Hand levers stand on a thin plastic console, which can't carry them alone. Posts beneath take the load down to a steel plate, 3 mm thick.

Requirements, with heights from the steel plate's top:
- The console's underside lies at 67 mm, and the plastic is 3 mm thick.
- Each lever has a 5 mm foot with two holes for M6 × 20 screws, 70 mm apart, with one post under each.
- On its way up, each post passes a plastic cover with a 16 mm hole.
- A rider may steady himself on a lever: 200 N in any direction, 150 mm above the console.
- The lever must come off from above, with nothing to hold below.
- 400 a year.

A round bar of 14 mm passes the 16 mm hole with 1 mm all round. Pushed sideways, two posts share 200 N at 220 mm above the plate, so each foot sees 22 N·m. On a solid 14 mm bar that is 82 MPa, which S235 carries easily, and it welds to the plate without preheating.

The plate is the weak spot. Round a 3 mm fillet weld, 20 mm across, the same 22 N·m bends it at 6 × 22 000 / (2π × 10 × 3²) = 233 MPa, right at S235's yield of 235. So the plate's designer is asked for 4 mm, with its top where it is now; that brings it down to 131 MPa. The sides welded under it then end 1 mm lower, and its cable grommets must fit 4 mm.

The bar is sawn to 70 mm, so it ends level with the console's top and the screw clamps the lever's foot against steel. The screw reaches 15 mm into the post. The M6 thread is 18 mm deep, which leaves 3 mm to spare, and the drill runs on below it for the tap. The thread ends well above the foot, where the bending is greatest and the bar is still solid.

A post of 67 mm would end under the console and leave its plastic below the lever's foot, which is too weak for that. The sideways push tips the foot with 100 N × 150 mm = 15 N·m on each post. On the ring between the post's 14 mm end and a 6.6 mm screw hole, that is 59 MPa at the edge, before the screw's own clamping, and the console's ASA yields near 45. It would crush, and the screw would lose its grip. So the post passes the console too, and the console's designer is asked for 16 mm holes in place of 6.6 mm ones. The console is then no longer clamped: it rests on its rim, and the foot over it keeps it from lifting.

The lever's designer is asked for a steel foot, still 5 mm thick. One of PA6 yields near 45 MPa when damp, and the same 59 MPa would crush it on the post's end in the console's place. The foot must also be 90 mm long instead of 86: the console's holes reach 35 + 8 = 43 mm from its middle, where the shorter foot just ends, and the longer one covers them by 2 mm.

The model, in FreeCAD:

```python
"""Console post."""

import math
import FreeCAD as App
import Part
from FreeCAD import Vector

SHELL_WALL = 3
BONNET_TOP = 1125
DESK_Z = 1192
DASH_TOP = BONNET_TOP - SHELL_WALL
PITCH = {3: 0.5, 4: 0.7, 5: 0.8, 6: 1, 8: 1.25, 10: 1.5, 12: 1.75}


def tan(degrees):
    return math.tan(math.radians(degrees))


def tapped(shape, z, d, deep):
    """Blind thread below the height z, with the tap drill's run-out and point."""
    core, floor = (d - PITCH[d]) / 2, -deep - 2 * PITCH[d]
    tip = core * tan(31)
    thread = Part.makeCylinder(d / 2, deep, Vector(0, 0, z - deep))
    run_out = Part.makeCylinder(core, -deep - floor, Vector(0, 0, z + floor))
    point = Part.makeCone(0, core, tip, Vector(0, 0, z + floor - tip))
    return shape.cut(thread.multiFuse([run_out, point])).removeSplitter()


top = DESK_Z  # level with the console's top, so that the lever's foot stands on steel

post = Part.makeCylinder(14 / 2, top - DASH_TOP)
post = tapped(post, top - DASH_TOP, 6, 18)

result = post
Part.show(result)
```
